- Front panel of a plasma cleaner's upper bay. It carries the controls and lets the vacuum chamber through.
- Datum: middle of the 550 x 312.5 frame opening, (x, z) from the front; the panel's face is flush with the frame.
- Four M4 posts stand 15 inside the opening's edges, their ends 1.2 behind the face. Their corner plates, 45 along each edge, lie 11.2 behind it.
- The chamber, 262 x 210 over its lugs, slides in from the front at (-86, 2.25) onto its own supports. Its flange then covers x -266 to 62 and 245 of height. The door sensor's nut, 15 across its corners, stands behind the flange at (42, 82.25), in the panel's plane.
- Two screw heads, 10 across, pass at (-251, 110.25) and (-251, -105.75).
- Touch panel body 131 x 79 at (175, 50.25); gauge 28 square at (194, -41.25).
- 22 mm switches with locating keys at (244, -36.75), (194, -114.25) and (244, -114.25).
- Flowmeter studs M12 at x 103 and 138, z -116.25 and -38.25.
- A 6.3 tab for the earth lead is welded to the panel's back at (250, -75.75).
- 200 a year.

One folded panel holds these controls, so they can be fitted on the bench before the chamber goes in. Only the switches' contact blocks wait until the panel is on, and clip on from behind: the one at (244, -114.25), 30 x 40, would catch on its corner plate. The panel is 1.2 DC01, laser cut, bent and powder coated.

- **Outline:** 547 x 309.5 leaves a gap of 1.5 all round. The flanges are 10 deep and stop 1.2 short of the corner plates.
- **Chamber opening:** 280 x 220 gives the chamber 9 at each side and 5 above and below as it slides in. The sensor's nut clears the right edge by 4.5. The chamber's flange hides the edge, by 8 at the closest side.
- **Screw heads:** 16 holes leave 3 round each head.
- **Switches:** 22.3 holes with a notch at the top, which takes the key and stops the switch turning.
- **Other controls:** 132 x 80 for the touch panel, 28.5 square for the gauge and 12.5 for the flowmeter studs.
- **Fixing:** 5 holes for M4 screws take up the welded frame's errors. The paint is left off where the panel lies on the posts, which bonds it to the frame. The earth lead's tab is welded on before coating, and its blade is masked.

CAD program (build123d, mm):

```python
"""Upper fascia. The origin is the opening's middle. The outer face lies on z = 0 and is seen from +z, so the brief's z is y here.
The sizes below give heights above the bench, and here() takes them to the origin."""

from build123d import *

UP = (0, 0, 1)
FRONT = (0, -1, 0)
BACK = (0, 1, 0)
LEFT = (-1, 0, 0)
RIGHT = (1, 0, 0)
CUT = Mode.SUBTRACT


def corners(w, h, x=0, y=0):
    """The four corners of a w x h pattern about (x, y), anticlockwise from the lower left."""
    return [(x + sx * w / 2, y + sy * h / 2) for sx, sy in ((-1, -1), (1, -1), (1, 1), (-1, 1))]


def row(count, pitch, middle=0):
    """Evenly spaced places about a middle."""
    return [middle + (k - (count - 1) / 2) * pitch for k in range(count)]


BUTTON_HOLE, BUTTON_NOTCH = 22.3, (3.2, 3.6)  # IEC 60947-5-1
WIDTH = 600
HEIGHT = 550
BASE_Z, CROSS_Z = 30, 230  # the frame's underside; the cross rail's middle
TOP_Z = BASE_Z + HEIGHT
TUBE = 25
BAY_W = WIDTH - 2 * TUBE
UPPER_H = TOP_Z - CROSS_Z - 1.5 * TUBE
UPPER_Z = TOP_Z - TUBE - UPPER_H / 2
SHEET = 1.2
SCREW_INSET = 15
GAP, PANEL_FLANGE = 1.5, 10
PANEL_HOLE = 5  # wide for M4, as the standoffs sit in a weldment
SCREEN_AT = (175, 449)
SCREEN_CUT = (132, 80)
GAUGE_AT = (194, 357.5)
GAUGE_CUT = 28.5
SELECTOR_AT, STOP_AT, START_AT = (244, 362), (194, 284.5), (244, 284.5)
METER_X, METER_Z, METER_PORTS = (103, 138), 282.5, 78  # the needles' axes; inlet to outlet
METER_STUD = 12
CH_X, CH_Z = -86, 401
CHAMBER_CUT = (280, 220)  # in the fascia
DOOR_W = 296
BAR_W, BAR_GAP = 30, 2
HINGE_X = -(DOOR_W + BAR_GAP) / 2
BAR_X = HINGE_X - (BAR_GAP + BAR_W) / 2
BAR_BOLTS = row(2, 216)
BAR_PASS = 16


def disc(d, z0, z1, spots=((0, 0),), mode=Mode.ADD, on=Location()):
    """Cylinders or round holes from z0 to z1."""
    with Locations(*[on * Location((x, y, (z0 + z1) / 2)) for x, y in spots]):
        Cylinder(d / 2, abs(z1 - z0), mode=mode)


def block(w, h, z0, z1, spots=((0, 0),), mode=Mode.ADD, r=0, on=Location()):
    """Blocks or pockets w x h from z0 to z1, with corners of radius r."""
    with BuildSketch(Plane(on).offset(z0)) as outline:
        with Locations(*spots):
            RectangleRounded(w, h, r) if r else Rectangle(w, h)
    extrude(outline.sketch, z1 - z0, mode=mode)


def pan(w, h, t, east=0, north=0, west=0, south=0):
    """Folded sheet w x h outside, its underside on z = 0, with flanges of these outside heights."""
    bend = 2 * t
    x0, x1 = -w / 2 + bend * bool(west), w / 2 - bend * bool(east)
    y0, y1 = -h / 2 + bend * bool(south), h / 2 - bend * bool(north)
    with BuildPart() as sheet:
        with Locations((x0, y0, 0)):
            Box(x1 - x0, y1 - y0, t, align=Align.MIN)
        for high, start, out, length in ((east, (x1, y1), RIGHT, y1 - y0), (north, (x0, y1), BACK, x1 - x0), (west, (x0, y0), LEFT, y1 - y0), (south, (x1, y0), FRONT, x1 - x0)):
            if high:
                with BuildSketch(Plane(start, out, Vector(out).cross(Vector(UP)))):
                    with Locations((0, bend)):
                        Circle(bend)
                        Circle(t, mode=CUT)
                    Rectangle(bend, bend, align=Align.MIN, mode=Mode.INTERSECT)
                    with Locations((t, bend)):
                        Rectangle(t, high - bend, align=Align.MIN)
                extrude(amount=length)
    return sheet.part


def panel(w, h, flange=PANEL_FLANGE):
    """A shallow tray for an opening of w x h. The lands that lie on the standoffs are left bare of paint, which bonds it to the frame."""
    return pan(w - 2 * GAP, h - 2 * GAP, SHEET, *[flange] * 4).rotate(Axis.X, 180)


def panel_screws(w, h):
    return corners(w - 2 * SCREW_INSET, h - 2 * SCREW_INSET)


def here(*spots):
    return [(x, z - UPPER_Z) for x, z in spots]

buttons = here(SELECTOR_AT, STOP_AT, START_AT)
with BuildPart() as fascia:
    add(panel(BAY_W, UPPER_H))
    disc(PANEL_HOLE, -SHEET, 0, panel_screws(BAY_W, UPPER_H), CUT)
    block(*CHAMBER_CUT, -SHEET, 0, here((CH_X, CH_Z)), CUT, 5)
    disc(BAR_PASS, -SHEET, 0, here(*[(CH_X + BAR_X, CH_Z + z) for z in BAR_BOLTS]), CUT)
    block(*SCREEN_CUT, -SHEET, 0, here(SCREEN_AT), CUT, 1)
    block(GAUGE_CUT, GAUGE_CUT, -SHEET, 0, here(GAUGE_AT), CUT, 1)
    disc(BUTTON_HOLE, -SHEET, 0, buttons, CUT)
    block(*BUTTON_NOTCH, -SHEET, 0, [(x, y + BUTTON_HOLE / 2) for x, y in buttons], CUT)
    disc(METER_STUD + 0.5, -SHEET, 0, here(*[(x, METER_Z + up) for x in METER_X for up in (0, METER_PORTS)]), CUT)

result = fascia.part
```
